Between a submersible pump's outlet and a pipe elbow, this short connector carries 150 L/h of water-based degreaser at 0.1 bar and up to 40 °C, and must plug together by hand. Two equal sockets face each other on one axis with their mouths 2.5 mm apart: each is 13 mm in diameter and 8 mm deep, with a lead-in that widens to 14 mm over about the last 1 mm to its mouth and a 10.2 mm bore beyond, and is sealed by an O-ring of 10 mm bore and 2 mm cord. One is needed in each machine, 20,000 a year.

Both sockets are alike, so the spigot is the same at both ends and can't be put in the wrong way round. It is moulded in PP, which stands up to the degreaser.

Each end has a 12.8 mm body that enters the socket by 5 mm, then a 10 mm nose. That leaves 3 mm of socket for the O-ring. The radial gap there is 1.5 mm, so the 2 mm cord is squeezed by a quarter. The nose runs on 4 mm into the 10.2 mm bore and keeps the joint straight.

A 17 mm flange, 2 mm thick, sits between the mouths with 0.5 mm of end play, so the spigot can't wander into one socket and leave the other. The 7 mm bore passes 150 L/h at 1.1 m/s. Outside and bore taper slightly from the middle to both ends, so the mould can part at the flange.

The part in build123d (millimetres):

```python
"""Spigot."""

from build123d import *

SOCKET_D = 13
NOSE_D = 10
SPIGOT_BODY = 5
SPIGOT_L = 12
SPIGOT_FLANGE = (17, 2)
BORE = 7
MOULD_R = 0.6


def outline(*corners):
    """A face through (x, y) or (x, y, radius) corners."""
    with BuildSketch() as face:
        Polygon(*[c[:2] for c in corners], align=None)
        for x, y, radius in (c for c in corners if len(c) == 3):
            fillet(face.vertices().sort_by_distance((x, y, 0))[0], radius)
    return face.sketch


def turned(*profile):
    """A round piece about z from its (radius, z) outline."""
    with BuildPart() as piece:
        with BuildSketch(Plane.XZ):
            add(outline(*profile))
        revolve(axis=Axis.Z)
    return piece.part


flange, body, nose = SPIGOT_FLANGE[1] / 2, SOCKET_D / 2 - 0.1, NOSE_D / 2
seat, end = flange + SPIGOT_BODY, flange + SPIGOT_L
with BuildPart() as spigot:  # an O-ring lies on each nose
    add(turned((BORE / 2, 0), (SPIGOT_FLANGE[0] / 2, 0), (SPIGOT_FLANGE[0] / 2, flange), (body, flange, MOULD_R), (body - 0.05, seat),
               (nose, seat, MOULD_R), (nose - 0.07, end, MOULD_R), (BORE / 2 + 0.12, end)))
    mirror(about=Plane.XY)

result = spigot.part
```
